A toy robot carries its battery in a module on its back. This part closes the module on the robot's side; the child handles the module, but must not get at the cell.

Datum: middle of the module's rim, x across, y up, z into the module.
- Shell opening 61.8 x 73.5 mm, corners 3.5. Beside the two latch arms, from y -20 to 18.5, its side walls are left out up to z 5.1. The arms' inner faces stand at x ±32.2 and bend in by up to 1.1. Posts 4.2 across end at z 3.2, at x ±26, y ±17.5, with pilots for 2 x 6 mm screws (head 3.8 across, 1.66 high).
- Pouch cell 35 x 25 x 5, middle at y -4.5, taped on; the shell's inside is 8.9 mm deep there.
- Protection board 34 x 14 x 1 at y 19.25, with 2.2 mm holes at x ±14. Behind these, two posts of the shell end at z 2.4, with 2.2 mm holes of their own. Its socket, 7.8 x 5.8, stands 8 mm out toward the robot.
- The robot's back lies at z -0.1, with an opening 21.4 x 14.9 round y 19.25. A keyed plug, 6 x 4, stands inside it from z -8.3 to -2.4.
- Unplugging pulls with about 10 N.

The robot's back is only 0.1 mm away, so the lid is a flat plate inside the shell's rim, flush with it. It is injection moulded in ABS, 1.4 mm thick, with 0.1 mm of play to the shell's walls. Beside the latch arms, where the wall is left out, a slit of 1.4 mm stays open so that the arms can bend in. It is too narrow for a child's finger, and the cell lies 13 mm further in.

Only the socket has to reach the robot. A hollow turret, 21 x 14.5 mm and 8 high, carries it into the robot's opening. The turret's floor takes the pull of unplugging, and its hole follows the plug's keyed outline with 0.2 mm of room, so plug and charging lead enter one way only.

Screw heads must not stand out either. Round pads thicken the plate to 3.2 mm at the four posts, which leaves a 2 mm deep well for the 1.66 mm head and 1.2 mm of plastic under it. Closing with screws keeps the cell out of reach without a tool.

Inside, two ribs 3 mm high stand 0.3 mm from the cell's ends, and two 2 mm pegs place the board. They reach 1.6 mm past it into the shell's posts, which take the push of plugging in.

CAD program (CadQuery, mm):

```python
"""Battery lid."""

import cadquery as cq

WALL = 1.5
DRAFT = 1.0
RIB_DRAFT = 0.6
THIN_R = 0.6
ROOT_R = 0.4
RIB = 1.2
PLAY = 0.1
FINE_SCREW = (2, 6, 3.8, 1.66)
TORSO_TOP = 155
FRAME_BOTTOM = 78.5
BATTERY_HALF = 32.4
BATTERY_Z = (TORSO_TOP + FRAME_BOTTOM) / 2
BATTERY_SCREWS, BATTERY_LID, BATTERY_SEAT = [(x, y) for x in (-26, 26) for y in (-17.5, 17.5)], 1.4, 2
PLUG_Z, TURRET, TURRET_HIGH = 136, (21, 14.5), 8
PLUG_SIZE = (6, 4)
PLUG_KEY = 1.4
CELL = (35, 25, 5)
CELL_Y = -4.5
CELL_BOARD_PEG = 14


def oblong(wide, high, radius):
    return cq.Sketch().rect(wide, high).vertices().fillet(radius).reset()


def turret_outline(inset):
    return oblong(TURRET[0] - 2 * inset, TURRET[1] - 2 * inset, 2.2 - inset)


def plug_outline(grow=0, height=0):
    """Two corners are cut off, so that the plug and the charging lead go in one way only."""
    x, low, high = PLUG_SIZE[0] / 2, height - PLUG_SIZE[1] / 2, height + PLUG_SIZE[1] / 2
    points = [(-x, low), (x, low), (x, high - PLUG_KEY), (x - PLUG_KEY, high), (PLUG_KEY - x, high), (-x, high - PLUG_KEY)]
    return cq.Workplane("XY").polyline(points).close().offset2D(grow, "intersection")


plug = PLUG_Z - BATTERY_Z
inset = WALL + PLAY
high = (TORSO_TOP - FRAME_BOTTOM) / 2

plate = (
    cq.Workplane("XY")
    .placeSketch(oblong(2 * (BATTERY_HALF - inset), 2 * (high - inset), 5 - inset))
    .extrude(BATTERY_LID, taper=2)
)
turret = (
    cq.Workplane("XY", origin=(0, plug, 0))
    .placeSketch(turret_outline(0))
    .extrude(-TURRET_HIGH, taper=DRAFT)
    .faces("<Z").edges().fillet(0.5)
)
posts = (
    cq.Workplane("XY", origin=(0, 0, BATTERY_LID - 0.1))
    .pushPoints(BATTERY_SCREWS)
    .circle(6.6 / 2)
    .extrude(BATTERY_SEAT + 1.2 - (BATTERY_LID - 0.1))
)
# ribs beside the cell
rib_x = CELL[0] / 2 + 0.3 + RIB / 2
ribs = (
    cq.Workplane("XY", origin=(0, 0, BATTERY_LID))
    .pushPoints([(-rib_x, CELL_Y), (rib_x, CELL_Y)])
    .rect(RIB, 18)
    .extrude(3, taper=DRAFT)
)

# The edges on which the turret, ribs and posts stand on the plate
roots = cq.selectors.BoxSelector((-30, -30, -0.1), (30, 30, BATTERY_LID + 0.1), boundingbox=True)
lid = plate.union(turret).union(posts).union(ribs).edges(roots).fillet(ROOT_R)

pegs = (
    cq.Workplane("XY", origin=(0, 0, BATTERY_LID))
    .pushPoints([(-CELL_BOARD_PEG, plug), (CELL_BOARD_PEG, plug)])
    .circle(1)
    .extrude(2.6)
)
pocket = (
    cq.Workplane("XY", origin=(0, plug, BATTERY_LID))
    .placeSketch(turret_outline(BATTERY_LID))
    .extrude(-TURRET_HIGH, taper=DRAFT)
    .faces("<Z").edges().fillet(THIN_R)
)
wells = (
    cq.Workplane("XY", origin=(0, 0, BATTERY_SEAT))
    .pushPoints(BATTERY_SCREWS)
    .circle((FINE_SCREW[2] + 0.4) / 2)
    .extrude(-BATTERY_SEAT, taper=-RIB_DRAFT)
)
clearance = (
    cq.Workplane("XY")
    .pushPoints(BATTERY_SCREWS)
    .circle((FINE_SCREW[0] + 0.3) / 2)
    .extrude(4)
)

result = (
    lid.union(pegs)
    .cut(pocket)
    .cut(plug_outline(0.2, plug).extrude(-TURRET_HIGH))
    .cut(wells)
    .cut(clearance)
)
```
